The foot of a robot's side cover snaps into a rubber socket, and this part holds that socket out from the frame. With the frame's wall as datum, the socket's seat is 93 mm out and parallel to the wall. The wall has two M5 threads, 16 mm apart across, 34 mm to the rear of the socket's axis. The socket needs a 12 mm hole in a 3 mm wall, has a 16 mm lip, and lets go at 80 N. A rocking arm passes 27 mm above the socket's axis. The cover is taken off for service only, indoors and in the dry. One is fitted on each side of the robot, 2,400 in a year.

The socket asks for a 3 mm wall, so the whole stay is 3 mm sheet: a Z with its foot on the frame, a web 93 mm high and a flange for the socket. Two folds make it. Galvanised steel needs no coating afterwards, which is enough in dry rooms.

Foot and flange point opposite ways from the web. The two screws thus lie 14 mm clear of it, and a driver reaches them straight from outside.

At 32 mm the stay is wide enough for the two screws and the 16 mm lip, and keeps 11 mm below the rocking arm. The 80 N pull acts 34 mm from the screws: 2.7 Nm. Across both 5.5 mm holes 21 mm of width remain, or 31.5 mm³, which gives 86 MPa, well below the steel's yield.

It is symmetrical about its length, so one part fits left and right.

The model, in FreeCAD:

```python
"""Front stay."""

import FreeCAD as App
import Part
from FreeCAD import Vector
from math import cos, radians, sin, tan

SIDES = (1, -1)  # left, right
HALF_W = 282
HALF_L = 392
LEDGE_Z = 175
FACET_T = 3.5
SKIRT_TOP = (200, 14, LEDGE_Z)
SKIRT_FOOT = (177, 20, 34)
SIDE_STUD = (170, 74)
STUD_BOSS = (8.4, 3.2, 12)
STUD_COLLAR = (10, 3)
CATCH_HOLE = 12
CATCH_LIP = (16, 2)
STAY_T = 3
STAY_W = 32
STAY_STEP = 17
STAY_EDGE = 12
STAY_PITCH = 16
CAST_DRAFT = 1.2
PARTING_Z = 226
BAY_X = 153
TROUGH_X = 114
CLEARANCE = {3: 3.4, 4: 4.5, 5: 5.5, 6: 6.6, 8: 9}


def outline(points, y=0):
    """A polygon in the XZ plane at y; a third number at a corner is its own radius."""
    corners = [Vector(p[0], y, p[1]) for p in points]
    starts, ends, arcs = [], [], []
    for i, corner in enumerate(corners):
        r = points[i][2] if len(points[i]) > 2 else 0
        if not r:
            starts.append(corner)
            ends.append(corner)
            arcs.append([])
            continue
        back = (corners[i - 1] - corner).normalize()
        ahead = (corners[(i + 1) % len(corners)] - corner).normalize()
        half = back.getAngle(ahead) / 2
        start = corner + back * (r / tan(half))
        end = corner + ahead * (r / tan(half))
        middle = corner + (back + ahead).normalize() * (r / sin(half) - r)
        starts.append(start)
        ends.append(end)
        arcs.append([Part.Arc(start, middle, end).toShape()])
    edges = []
    for arc, a, b in zip(arcs, ends, [*starts[1:], starts[0]]):
        edges += [*arc, Part.LineSegment(a, b).toShape()]
    return Part.Face(Part.Wire(edges))


def extent(side):
    """How far the face stands from the middle, and how far its corners do."""
    return (HALF_W, HALF_L) if side else (HALF_L, HALF_W)


def on_face(side, across, depth, z):
    return Vector(across, depth - extent(side)[0], z)


def skirt_depth(z):
    return SKIRT_TOP[1] + (SKIRT_FOOT[1] - SKIRT_TOP[1]) * (LEDGE_Z - z) / (LEDGE_Z - SKIRT_FOOT[2])


STUD_BEHIND = FACET_T + STUD_BOSS[2]
SIDE_STUDS = [on_face(True, s * SIDE_STUD[0], round(skirt_depth(SIDE_STUD[1]) + STUD_BEHIND), SIDE_STUD[1]) for s in SIDES]
CATCH_OFF, STAY_WAY = STUD_COLLAR[1] + CATCH_LIP[1], Vector(cos(radians(CAST_DRAFT)), 0, -sin(radians(CAST_DRAFT)))
STAY_SEATS = [Vector(-SIDE_STUDS[0].y - CATCH_OFF, j * SIDE_STUD[0], SIDE_STUD[1]) for j in (-1, 1)]  # front left, rear left
STAY_REACH = [(seat - Vector(wall, 0, PARTING_Z)).dot(STAY_WAY) for seat, wall in zip(STAY_SEATS, (BAY_X, TROUGH_X))]
STAY_SCREWS = [(2 * STAY_STEP, s * STAY_PITCH / 2) for s in SIDES]
reach = STAY_REACH[0]

t, web, toe = STAY_T, STAY_STEP, STAY_SCREWS[0][0] + 9
section = [(web, 0, 2 * t), (toe, 0), (toe, t), (web + t, t, t), (web + t, reach, 2 * t), (-STAY_EDGE, reach), (-STAY_EDGE, reach - t), (web, reach - t, t)]
part = outline(section, -STAY_W / 2).extrude(Vector(0, STAY_W, 0))
holes = [Part.makeCylinder(CATCH_HOLE / 2, t, Vector(0, 0, reach - t))]
holes += [Part.makeCylinder(CLEARANCE[5] / 2, t, Vector(*p, 0)) for p in STAY_SCREWS]

result = part.cut(holes)
Part.show(result)
```
